An upright hood covers a chain that drops from a gearmotor to two rollers. This part is the hood's wall on the motor's side.

Measure from the flat guard on which the hood stands, and from the chain's middle plane between the two rollers.

- The moving chain reaches 112 to each side at the foot and 60 at the sprocket's height. Its top is at 224. Keep at least 10 clear.
- A turning hub collar, 56 in diameter, passes through this wall. Its axis is 157 high with a new chain and up to 167 with a worn one.
- The hood must lift straight up while hub and motor stay in place.
- A separate fixed shutter closes the opening under the hub, up to 4 below the collar with a new chain and 14 below it with a worn one.
- A bent strip is welded round the wall's sides and top.
- It carries only handling loads. Build rate: 30 a year.

The wall is meant to keep fingers from the chain and carries no working load, so 2 mm S235 sheet is enough. It is laser cut, welded to the strip and powder coated.

The outline follows the chain: 256 wide at the foot, 132 at the top and 277 high. That leaves about 14 beside the chain at the foot, inside the 2 mm strip, and about 50 above it. The upper corners are rounded to 4 to follow the strip's bends.

A round hole would trap the hub, so the opening is a slot from the lower edge upwards. It is 64 wide, which gives the 56 collar 4 at each side. Its round end is centred 164 high and tops out at 196. With the chain fully worn, the collar reaches 195, so 1 mm remains. The wall is still 81 high above the slot, which ties the two legs together.

The slot alone wouldn't keep fingers out. With a new chain the collar reaches only 185, so 11 would stay open above it, where no more than 4 is safe so close to turning parts. The wall therefore has two 8.7 holes, 245 high and 30 to each side of the middle, to hold a 2 mm plate, 90 wide, on its outer face. They take M6 clinch nuts, pressed in from inside before welding, because loose nuts couldn't be held while the hood is on. The nuts stay 15 above the chain.

The plate is asked of the hood's designer. The plate's lower edge is arched round the collar to a radius of 31, which leaves 3, and upright slots let it be reset by up to 10 whenever the chain is tightened. It must be loosened before the gearmotor is lifted, or the collar would rub on it. Beside the arch it ends 1 above the collar's axis, because the shutter rises to the axis of a new chain only 2 outside this wall. Its screws need hexagon heads, for a spanner from above between hood and gearbox.

The shutter's designer is asked for a like plate under the collar, where a worn chain leaves 14. It belongs on the shutter's motor side, clear of this wall. The chain mustn't run without both plates.

CAD program (OpenSCAD, mm):

```openscad
// Hood back.

$fn = 96;

RAIL_LOW = 605;
RAIL_H = 150;
RAIL_TOP = RAIL_LOW + RAIL_H;
ROLLER_PITCH = 152.4;
ROLLER_D = 63.5;
CONVEYOR_H = 711.2;
ROLLER_Z = CONVEYOR_H - ROLLER_D / 2;
CHAIN_PITCH = 19.05;
GUARD_T = 3;
GUARD_TOP = RAIL_TOP + GUARD_T;
DRIVE_Z = ROLLER_Z + sqrt(pow(13 * CHAIN_PITCH, 2) - pow(ROLLER_PITCH / 2, 2)); // 13 links in each rising run
SLIP_COLLAR_D = 56;
CHAIN_TAKE_UP = 10; // the jack screws lift the gearmotor so far as its chain wears
HOOD_T = 2;
HOOD_H = 277;
HOOD_FOOT = 128;
HOOD_HEAD = 66;
HOOD_SLOT_W = 64;
HOOD_SLOT_Z = DRIVE_Z + CHAIN_TAKE_UP - (HOOD_SLOT_W - SLIP_COLLAR_D) / 2 + 1; // clears the slip hub at its highest
CLINCH_D = 8.7; // hole for M6 clinch nuts
HOOD_PLATE_SCREWS = [[-30, 245], [30, 245]]; // hold the adjustable plate that closes the slot above the slip hub

HEAD_R = 4;
eps = 0.1;

module hood_outline() {
    // distance from a head corner to where its rounding starts
    tangent = HEAD_R * tan(atan2(HOOD_H, HOOD_FOOT - HOOD_HEAD) / 2);
    hull() {
        for (side = [-1, 1])
            translate([side * (HOOD_HEAD - tangent), HOOD_H - HEAD_R])
                circle(r = HEAD_R);
        polygon([[-HOOD_FOOT, 0], [HOOD_FOOT, 0], [0, HOOD_H / 2]]);
    }
}

// drops over the slip hub
module hub_slot() {
    height = HOOD_SLOT_Z - GUARD_TOP;
    translate([0, height])
        circle(d = HOOD_SLOT_W);
    translate([-HOOD_SLOT_W / 2, -eps])
        square([HOOD_SLOT_W, height + eps]);
}

rotate([90, 0, 90])
    linear_extrude(HOOD_T)
        difference() {
            hood_outline();
            hub_slot();
            for (p = HOOD_PLATE_SCREWS)
                translate(p)
                    circle(d = CLINCH_D);
        }
```
